Between a piezo disc and the liquid it drives sits one plate, which must pass sound at 950 kHz and keep the disc dry. Datum: the flat seat under its wet face.

- Disc 20 × 2.1 mm, bonded to the dry face; 30 W.
- Seal: O-ring 19 × 1.5 in a gland 22 mm outside and 1.2 deep, below the seat.
- Surrounding crown: bore 22.5, outside 24.6, with four slots 10 wide at 90°.
- Clamp: four legs 9.7 wide, between 21.5 and 24.6 mm diameter, press from behind through those slots.
- No clamping force may pass through the disc. The plate must not turn while a threaded ring is tightened behind it.
- Wet side: water and dilute ammonia-peroxide at 2 bar, 15 to 40 °C; no bare metal.
- 300 a year.

Sound passes best through a plate half a wavelength thick. In tantalum it runs at about 4.1 km/s, so 4,100 / (2 × 950,000) gives 2.2 mm.

The outline is laser cut from sheet and tumbled, and both faces are lapped flat for the bond and the seal. Silicon carbide on the wet face keeps the metal from the liquid.

A 22.2 mm round centres in the crown with 0.15 mm all round. Four ears, 9.7 mm wide, reach out through the slots to 24.6 mm. They take the clamp straight down onto the seat outside the gland, so the disc carries none of it, and they stop the plate turning. Flat faces and a plain outline leave nothing to machine after cutting except the lapping.

The part in CadQuery (millimetres):

```python
"""Vibration plate."""

import cadquery as cq

CROWN_D = 24.6
CROWN_BORE = 22.5
KEYWAY_W, KEY_PLAY = 10, 0.3  # four slots in the crown keep the plate from turning with the threaded ring
PLATE_T = 2.2  # half a wavelength of tantalum
PLATE_D, KEY_W = CROWN_BORE - KEY_PLAY, KEYWAY_W - KEY_PLAY
BARREL_D = 29  # outside of the threaded ring; the bars start this long and are cut back to the crown


def cross(width):
    """Two crossed bars that span the crown."""
    bar = cq.Workplane("XY").rect(BARREL_D, width).extrude(PLATE_T)
    return bar.union(cq.Workplane("XY").rect(width, BARREL_D).extrude(PLATE_T))


plate = (
    cross(KEY_W)  # ears, in the crown's keyways
    .intersect(cq.Workplane("XY").circle(CROWN_D / 2).extrude(PLATE_T))
    .union(cq.Workplane("XY").circle(PLATE_D / 2).extrude(PLATE_T))
)

result = plate
```
